Design the board that forms the top of a folding ironing board. Foam and a cloth cover go over it, and the cloth is stapled underneath. The covered surface must be at least 950 x 270 mm, with one narrow end.

Measured from the heel edge, with y from the centre line, these fix from below:
- M4 bolts at x 244.8 and 284.8 (y ±27.3), 498.5 and 520.5 (y ±38.8), 553 and 919 (y ±34). They carry the legs and the height catch.
- 3.9 x 9.5 mm screws through 1 mm clips at x 41.5 and 101.5 (y ±94.7 and ±114.7), and two through a 0.8 mm clip at x 249 and 260 (y +105.6).
- A compression spring, 13 mm outside, pressing up with 10 N at x 475.5, y 0. It must not wander.

The supports are at x 264.8 and 594.5; 30 N at 372 mm beyond the second should sag the nose by at most 5 mm. Keep it cheap; 100,000 a year.

Plywood takes staples and screws directly and needs only routing and drilling. At 12 mm thick and 293 mm wide, 30 N at 372 mm sags the nose about 4 mm, taking 6 GPa for the wood. A 9 mm sheet would give about 9 mm.

The outline is 1,063 mm long, with round heel corners and flanks that curve in to a round nose. Both edges are rounded by 3 mm, so that the taut cloth does not run over a sharp corner.

The twelve bolts carry legs and catch, so they go into steel tee nuts and not into wood threads. Each has a 5.5 mm through hole and a 16 mm recess, 1.1 mm deep, on the upper face, so that the flange lies flush under the foam.

The ten screws get 2.8 mm pilots, 9.2 mm deep, which leaves 2.8 mm of wood above. A 15 mm pocket, 3 mm deep, locates the spring. Drilling from both faces takes two set-ups.

CAD program (OpenSCAD, mm):

```openscad
// Panel. The solid's underside lies on z = 0 and its heel edge at x = 3.5: x counts there from the cover's heel.

$fn = 96;
ARC_STEPS = 32;  // facets along each arc of the outline
RIM_STEPS = 8;  // facets across the rounded rim
EPS = 0.01;

TOP = [1070, 300, 60, 380, 70];  // length, width, corner, taper, nose
HEIGHT = 780;
HEEL_X = -403;  // x counts from the legs' pivot
PANEL = 12;  // thickness of board, foam and cloth
PAD = 5;
CLOTH = 0.5;
BOARD_INSET = 3.5;  // panel and pad share one outline inside the cover's; both edges of the panel are rounded
RIM_R = 3;
PILOT_D = 2.8;
PILOT_DEPTH = 9.2;
NUT_T = 1.1;
NUT_HOLE = 5.5;  // its flange lies flush under the pad
NUT_SINK = 16;
UNDER = HEIGHT - CLOTH - PAD - PANEL;
TUBE = 19;
PIVOT_Z = 494;
INNER_LEAN = 27.5;
OUTER_LEAN = 37;
OUTER_HALF = 105.6;
SADDLE = [19.4, 19.4, 1.5, 34, 9, [[-20, 8], [20, 8]]];
LEVER_CLIP = [6.4, 6.5, 1.2, 45, 2.5, [[-11, 0], [11, 0]]];
REST_CLIP = [5.6, 5.9, 1, 14, 1.6, [[-10, 0], [10, 0]]];
KEEPER_SPAN = 312;
KEEPER_L = 382;
KEEPER_FLAT = 16;
RUN_DEPTH = 9.7;  // the frames' top runs under the panel
KEEPER_Y = 34;
OVERTRAVEL = 5;
GUIDE_D = 4;
GUIDE_PLAY = 0.3;
CATCH_W = 32;
FIRST_SEAT = 85;
SPRING_X = -34;
POCKET_D = 15;
POCKET_DEPTH = 3;
SNAP_X = -145;
SNAP_SCREWS = [[-5.5, 0], [5.5, 0]];
REST_D = 5;
TAIL_Y = 105;
REST_CLIP_X = [45, 105];

RUN_Z = UNDER - RUN_DEPTH;
INNER_UP = (RUN_Z - PIVOT_Z) / cos(INNER_LEAN);
OUTER_UP = (RUN_Z - PIVOT_Z) / cos(OUTER_LEAN);
HINGE_X = -INNER_UP * sin(INNER_LEAN);
SEAT_X = OUTER_UP * sin(OUTER_LEAN);
SHAFT_X = SEAT_X - FIRST_SEAT;
KEEPER_X = SEAT_X - TUBE / 2 - OVERTRAVEL + KEEPER_SPAN / 2;
SADDLE_Y = (GUIDE_D + SADDLE[3]) / 2 + GUIDE_PLAY;
LEVER_CLIP_Y = (CATCH_W + LEVER_CLIP[3]) / 2 + GUIDE_PLAY;
CLIP_Y = TAIL_Y - (REST_CLIP[0] - REST_D) / 2;

function screws_of(places, holes) = [for (p = places) for (h = holes) p + h];

REST_CLIPS = [for (x = REST_CLIP_X) for (y = [-CLIP_Y, CLIP_Y]) [x, y]];
KEEPERS = [for (y = [-KEEPER_Y, KEEPER_Y]) [KEEPER_X - HEEL_X, y]];
KEEPER_HOLES = [for (s = [-1, 1]) [s * (KEEPER_L - KEEPER_FLAT) / 2, 0]];
LEVER_CLIPS = [for (y = [-LEVER_CLIP_Y, LEVER_CLIP_Y]) [SHAFT_X - HEEL_X, y]];
POCKET_X = SHAFT_X + SPRING_X - HEEL_X;
BOLTS = concat(
    screws_of([[HINGE_X - HEEL_X, 0]],
              [for (s = [-1, 1]) for (h = SADDLE[5]) [h[0], s * (SADDLE_Y + h[1])]]),
    screws_of(KEEPERS, KEEPER_HOLES),
    screws_of(LEVER_CLIPS, LEVER_CLIP[5])
);
TOP_SCREWS = concat(
    screws_of(REST_CLIPS, [for (h = REST_CLIP[5]) [h[1], h[0]]]),
    screws_of([[SNAP_X - HEEL_X, OUTER_HALF]], SNAP_SCREWS)
);

function arc(centre, r, from, to, first = 0) = [
    for (i = [first:ARC_STEPS])
        let (angle = from + (to - from) * i / ARC_STEPS)
            centre + r * [cos(angle), sin(angle)]
];

// Plan of a top, heel at the origin: round corners, straight sides, an arc to the round nose.
module outline(top, inset = 0) {
    length = top[0];
    half = top[1] / 2;
    corner = top[2];
    taper = top[3];
    nose = top[4];
    run = taper - nose;
    flank = (pow(run, 2) + pow(half, 2) - pow(nose, 2)) / (2 * (half - nose));
    turn = asin(run / (flank - nose));

    side = concat(
        arc([corner, half - corner], corner - inset, 180, 90),
        arc([length - taper, half - flank], flank - inset, 90, 90 - turn),
        arc([length - nose, 0], nose - inset, 90 - turn, 0, first = 1)
    );
    polygon(concat(side, [for (i = [len(side) - 2:-1:0]) [side[i][0], -side[i][1]]]));
}

module panel() {
    hull()
        for (angle = [0:90 / RIM_STEPS:90]) {
            z = RIM_R * (1 - sin(angle));
            translate([0, 0, z])
                linear_extrude(height = PANEL - 2 * z)
                    outline(TOP, BOARD_INSET + RIM_R * (1 - cos(angle)));
        }
}

module pilots() {
    for (p = TOP_SCREWS)
        translate([p[0], p[1], -EPS])
            cylinder(d = PILOT_D, h = PILOT_DEPTH + EPS);
}

module pocket() {
    translate([POCKET_X, 0, -EPS])
        cylinder(d = POCKET_D, h = POCKET_DEPTH + EPS);
}

module nut_holes() {
    for (p = BOLTS)
        translate([p[0], p[1], 0]) {
            translate([0, 0, -EPS])
                cylinder(d = NUT_HOLE, h = PANEL + 2 * EPS);
            translate([0, 0, PANEL - NUT_T])
                cylinder(d = NUT_SINK, h = NUT_T + EPS);
        }
}

difference() {
    panel();
    pilots();
    nut_holes();
    pocket();
}
```
